The upper part of a heater turns 35 degrees each way on its base. Design the bearing part between them. Heights are from the base's seat, y runs back from the turning axis.

- The base has a sleeve from the seat down to -15.5, of 96.6 mm bore at its foot and 96.9 at the seat. Both mouldings scatter by several tenths.
- A 1.6 mm plastic thrust ring, 114 mm outside and 96.8 inside, lies on the seat.
- A steel post stands on top. Its four M4 screws come up from below at x ±13, y 15 and 35.
- A 2 mm retaining plate closes the underside at -15.9, with two 4.2 mm tapping screws at x ±30, y -20, a 13 mm hole at y -35 and a 17 mm hole on the axis.
- A drive link, 2 mm thick with an 8.3 mm hole, works at -48 to -46, at y -35. It pushes with 35 N in mid-stroke and is held by a 3.5 mm tapping screw.
- Two 1.8 mm motor leads pass through on the axis.
- Weight up to 60 N, tilting moment 10 N m. 100,000 a year.

Stiffness and a long drive pin in one piece point to PA6 with 30% glass, injection moulded.

A 3 mm flange of 57 mm radius rests on the thrust ring. Below it a hollow shaft, 95.6 mm at its foot, runs in the sleeve with 0.9 to 1.0 mm of play, more than the mouldings scatter. Its wall stays under 3 mm, and two parallel ribs across the inside stiffen it.

The drive pin hangs from the flange down to the link. Its lever is 49 mm, so 35 N bends its root with 1.7 N m. The pin's stem is nearly 13 mm across there with a 7 mm core, which gives about 9 MPa. The core comes from above and keeps the wall even. At the end the pin steps down to 8 mm, 2.6 mm long, so that the link runs free above its washer.

Bosses of 9 mm carry the post's screws right through and take the retaining plate's. A 12 mm duct on the axis protects the leads, which there only twist.

CAD program (CadQuery, mm):

```python
"""Turntable. z = 0 lies on the turning axis, 80.5 below the base's seat."""

from itertools import product as grid
from math import radians, tan
import cadquery as cq

SIDES = (-1, 1)
WALL = 2.5
RIB = 1.5
PILOT = {2.9: 2.3, 3.5: 2.7, 4.2: 3.3}  # holes for tapping screws
CLEAR = {2.9: 3.2, 3: 3.4, 4: 4.5, 4.2: 4.5, 8: 8.2, 10: 10.2}
SEAT_Z = 80.5
SLEEVE_R, SLEEVE_Z = 48.3, 65
ROCKER_R = 35
LINK_T = 2
LINK_Z = 32.5
PIN_D = 8
PIN_Z = LINK_Z - 0.3
THRUST_T, TABLE_R, TABLE_T, RETAINER_T, DUCT_D = 1.6, 57, 3, 2, 12
RING_R = SLEEVE_R - 0.5  # the play covers the scatter of both mouldings
TABLE_Z, RETAINER_Z = SEAT_Z + THRUST_T, SLEEVE_Z - 0.4 - RETAINER_T
POST_SCREW_X, RETAINER_SCREWS = 13, [(-30, -20), (30, -20)]
POST_SCREWS = list(grid((-POST_SCREW_X, POST_SCREW_X), (15, 35)))


def cone(diameter, height, z, points=((0, 0),), draft=0.5, hanging=False):
    """Drafted bosses or core pins at the points; the diameter holds at z."""
    far = diameter / 2 + height * tan(radians(draft))
    direction = cq.Vector(0, 0, -1 if hanging else 1)
    pin = cq.Solid.makeCone(diameter / 2, far, height, cq.Vector(0, 0, 0), direction)
    return (
        cq.Workplane("XY", origin=(0, 0, z))
        .pushPoints(list(points))
        .eachpoint(lambda loc: pin.moved(loc), True)
    )


def pilot(screw, depth, z, points):
    """The cored holes for tapping screws, going up from z."""
    return cone(PILOT[screw] + 0.1, depth, z, points, -0.5)


foot, top = RETAINER_Z + RETAINER_T, TABLE_Z + TABLE_T
rocker = [(0, -ROCKER_R)]

# ribs from their foot up to the underside of the flange
ribs = (
    cq.Workplane("XY", origin=(0, 0, foot))
    .pushPoints([(side * POST_SCREW_X, 0) for side in SIDES])
    .rect(RIB, 2 * RING_R - 6)
    .extrude(TABLE_Z - foot, taper=-0.55)
)
plate = cq.Workplane("XY", origin=(0, 0, TABLE_Z)).circle(TABLE_R).extrude(TABLE_T)

table = (
    cone(2 * RING_R, TABLE_Z - foot, foot, draft=0.7)
    .cut(cone(2 * (RING_R - WALL), TABLE_Z - foot, foot, draft=-0.7))
    .union(cone(9, TABLE_Z - foot, foot, POST_SCREWS + RETAINER_SCREWS))
    .cut(pilot(4.2, TABLE_Z - foot, foot, RETAINER_SCREWS))
    .union(ribs)
    .union(plate)
    .cut(cone(CLEAR[4] - 0.1, top - foot, top, POST_SCREWS, hanging=True))
)

# duct for the motor's leads
table = table.union(cone(DUCT_D + 4, top - RETAINER_Z + 1, RETAINER_Z - 2)).cut(
    cone(DUCT_D, top, RETAINER_Z - 2)
)

# rocker pin
pin = cq.Workplane("XY", origin=(0, -ROCKER_R, PIN_Z)).circle(PIN_D / 2).extrude(3)
table = (
    table.union(pin)
    .union(cone(12, TABLE_Z - LINK_Z - LINK_T, PIN_Z + LINK_T + 0.6, rocker))
    .cut(pilot(3.5, 10, PIN_Z, rocker))
    .cut(cone(6.5, top, PIN_Z + 9.5, rocker))
)

result = table
```
